- One finger of a small air gripper that presses on a shaker's lid from the side while a robot shakes it.
- Datum: the pressing point; up is toward the gripper.
- The jaw's flat face, 18 mm wide, looks away from the lid and ends 55 mm up. It has two M4 threads, 61 and 70 mm up, each with a seat for a centring sleeve 6 mm across and 3 long.
- The gripper's body begins 77 mm up.
- A rubber disc, 63.4 mm across and 3 thick, is glued to the finger around the datum. It must touch the lid before any metal does.
- Jaw force 40 N.
- Wet with drinks, wiped daily. 400 a year. Every gram counts against the robot's load.

The finger hangs at the end of the robot, so it is light: 6061 plate, 8 mm thick, milled from both faces and anodised against juice.

A round head of 72 mm surrounds the rubber disc with a 4 mm rim. The disc lies in a recess 64 mm across and 2.5 mm deep, which locates it for gluing and leaves it 0.5 mm proud. An equal recess on the outer face takes out weight, and 3 mm of web stays between them.

The stem is as wide as the jaw, 18 mm, and ends 75.5 mm up, 1.5 mm below the gripper's body. Where it leaves the jaw it bears 40 N × 55 mm = 2.2 N m, which is 11 MPa. Radii of 5 mm blend it into the head.

Two 4.5 mm holes take the screws. On the jaw's side they open into reamed 6 mm seats, 1.6 mm deep, so the finger returns to its place after cleaning.

The part in OpenSCAD (millimetres):

```openscad
/*
Large cup finger.

Its origin is the middle of the head, on the face toward jaw and lid, 0.5 mm behind the pressing point; y points up, z away from the lid.
The rubber disc lies in the seat named "Back"; the one named "Cup" is the outer recess.
Negative heights count from the robot's tool face, 177 mm above the pressing point.
*/

$fn = 192;
eps = 0.01;

CLEARANCE = 4.5;
CENTRING = [6, 3];  // the sleeve that centres a gripper's piece: across, long
FINGER_WIDE = 18;
FINGER_THICK = 8;
GRIP_Z = -177;
SECOND = [30, 112, -75, -100];
CUP_FINGER_SCREWS = [-107, -116];
CUP_Z = GRIP_Z;
LARGE_CUP = 72;
CUP_RIM = 4;
CUP_DEEP = 2.5;

sleeve_depth = CENTRING[1] / 2 + 0.1;

// A reamed hole upward from z = 0, with its deeper, narrower drilled core.
module centring_hole() {
    r = CENTRING[0] / 2;
    core = r - 0.1;
    deep = sleeve_depth + 1.5;
    rotate_extrude()
        polygon([
            [0, -eps], [r, -eps], [r, sleeve_depth], [core, sleeve_depth],
            [core, deep], [0, deep + core * tan(20)]
        ]);
}

// A cup finger about the middle of its cup, its stem upward.
module cup_outline(d) {
    long = SECOND[3] - 1.5 - CUP_Z;
    offset(r = -5) offset(delta = 5) {
        circle(d = d);
        offset(r = 1.5) offset(delta = -1.5)
            translate([-FINGER_WIDE / 2, 0])
                square([FINGER_WIDE, long]);
    }
}

module cup_features(d) {
    // Cup
    translate([0, 0, FINGER_THICK - CUP_DEEP])
        cylinder(d = d - 2 * CUP_RIM, h = CUP_DEEP + eps);

    // Back
    translate([0, 0, -eps])
        cylinder(d = d - 2 * CUP_RIM, h = CUP_DEEP + eps);

    for (z = CUP_FINGER_SCREWS)
        translate([0, z - CUP_Z, 0]) {
            // Screws
            translate([0, 0, -0.3])
                cylinder(d = CLEARANCE, h = FINGER_THICK + 0.6);

            // Centring sleeves
            centring_hole();
        }
}

difference() {
    linear_extrude(FINGER_THICK)
        cup_outline(LARGE_CUP);
    cup_features(LARGE_CUP);
}
```
